A slide has to open and close two round fume ports, 114 mm in diameter, in the flat wall of a suction duct on a laser cutting machine. From the point midway between them, the ports' centres lie 125 mm to each side. Four guide pins, 10 mm in diameter, stand at -10 and +175 mm along the slide's path, 68 mm below it and 68.3 mm above it; their heads leave 4.6 mm over the wall. An air cylinder with 125 mm stroke pulls and pushes with up to 190 N. Its M8 rod runs parallel to the wall, 54 mm off it and 44 mm above the ports' centres, and must lift out upward. When the rod is run out, its 20 mm of thread ends at -205 mm along the path. The air carries hot metal dust. Yearly need: 1200.

One plate can serve both ports if it has a hole of its own. Shut, its 114 mm hole lies between the ports, with 11 mm of plate between the edges. Moved 125 mm, the hole stands over one port and the plate's tail uncovers the other, all but a sliver 4 mm wide.

It is laser cut from 4 mm S420MC, folded once and zinc plated. The plate is 390 mm long and 126 mm high, so when shut it overlaps the ports by 6 mm above and below and 11 mm at its leading end. Suction draws it against the wall, so it needs no seal. It has 0.6 mm of play under the pins' heads, so that dust doesn't jam it.

The folded tab reaches 70 mm out to the rod, with a 9 mm slot open at the top. At the fold, 190 N x 50 mm gives 28 MPa. Beside the hole, though, only two strips of 6 mm are left, with a section modulus of 12 x 4²/6 = 32 mm³. If dust holds the plate fast, the same moment can put 297 MPa on them. That is 26% over the 235 MPa at which S235 yields, and a plate of S235 would bend. S420MC yields at 420 MPa, so this plate springs back, and it still folds to an inside radius of 4 mm. The strips can't grow instead: the pins limit the plate's height, and their heads its thickness.

The model, in build123d:

```python
"""Damper. Shut, it covers both fume ports, and the suction draws it on to the duct's wall.

The origin lies on the wall, midway between the ports; -x points away from the wall, and the damper opens toward +y.
"""

from build123d import *

SKIN = 2  # default sheet thickness and inside bend radius; this plate has its own, 4 mm
PORT_D = 114
DAMPER_HALF = 193
DAMPER_H = 126
DAMPER_T = 4  # of S420MC: in S235 the strips beside the hole could bend
DAMPER_TAB = 70
DAMPER_PLAY = 0.3
CYLINDER_AT = (-54, -36, 44)
ROD_D = 8
UP = (0, 0, 1)
RIGHT = (1, 0, 0)
LEFT = (-1, 0, 0)
BACK = (0, 1, 0)
CLEARANCES = {3: 3.4, 4: 4.5, 5: 5.5, 6: 6.6, 8: 9, 10: 11}
CUT = Mode.SUBTRACT


def around(middle, size):
    return middle - size / 2, middle + size / 2


def facing(point, way):
    return Plane(origin=point, z_dir=way).location


def block(x, y, z, mode=Mode.ADD):
    with Locations((sum(x) / 2, sum(y) / 2, sum(z) / 2)):
        Box(abs(x[1] - x[0]), abs(y[1] - y[0]), abs(z[1] - z[0]), mode=mode)


def rods(places, d, span, mode=Mode.ADD):
    """Cylinders along the z of each place."""
    with Locations(*[(p if isinstance(p, Location) else Pos(*p)) * Pos(0, 0, sum(span) / 2) for p in places]):
        Cylinder(d / 2, abs(span[1] - span[0]), mode=mode)


def outline(corners):
    """A sketch through corners (u, v), or (u, v, radius) where they are rounded."""
    with BuildSketch() as sketch:
        Polygon(*[c[:2] for c in corners], align=None)
        for radius in {c[2] for c in corners if len(c) > 2}:
            fillet([sketch.vertices().sort_by_distance((*c[:2], 0))[0] for c in corners if c[2:] == (radius,)], radius)
    return sketch.sketch


def folded(corners, t=SKIN, radius=None):
    """The section of a folded sheet. The metal lies left of the line through corners; a third number is that bend's inside radius."""
    points = [Vector(*c[:2]) for c in corners]
    ways = [(b - a).normalized() for a, b in zip(points, points[1:])]
    lefts = [Vector(-w.Y, w.X) for w in ways]
    near, far = [tuple(corners[0])], [tuple(points[0] + lefts[0] * t)[:2]]
    for k in range(1, len(points) - 1):
        inside = corners[k][2] if len(corners[k]) > 2 else radius or t
        turns_left = ways[k - 1].cross(ways[k]).Z > 0
        behind = points[k] + (lefts[k - 1] + lefts[k]) * (t / (1 + lefts[k - 1].dot(lefts[k])))
        near.append((*corners[k][:2], inside + t * turns_left))
        far.append((behind.X, behind.Y, inside + t * (not turns_left)))
    return outline([*near, tuple(corners[-1]), tuple(points[-1] + lefts[-1] * t)[:2], *far[::-1]])


def prism(sketch, axis, span, mode=Mode.ADD):
    """Extrudes a sketch of (y, z), (x, z) or (x, y) along the third axis."""
    plane, way = {"x": (Plane.YZ, RIGHT), "y": (Plane.XZ, BACK), "z": (Plane.XY, UP)}[axis]
    return extrude(Pos(Vector(way) * min(span)) * (plane.location * sketch), abs(span[1] - span[0]), dir=way, mode=mode)


def fork(width, span):
    """A slot about the cylinder's axis, open upward."""
    x, _, z = CYLINDER_AT
    block(around(x, width), span, (z, z + DAMPER_H / 2), CUT)
    rods([facing((x, 0, z), BACK)], width, span, CUT)


with BuildPart() as part:
    end = -DAMPER_HALF - DAMPER_T
    prism(folded([(-DAMPER_TAB, end), (-DAMPER_PLAY, end), (-DAMPER_PLAY, DAMPER_HALF)], DAMPER_T), "z", around(0, DAMPER_H))
    rods([facing((0, 0, 0), LEFT)], PORT_D, (0, 2 * DAMPER_T), CUT)
    fork(CLEARANCES[ROD_D], (end, -DAMPER_HALF))

result = part.part
```
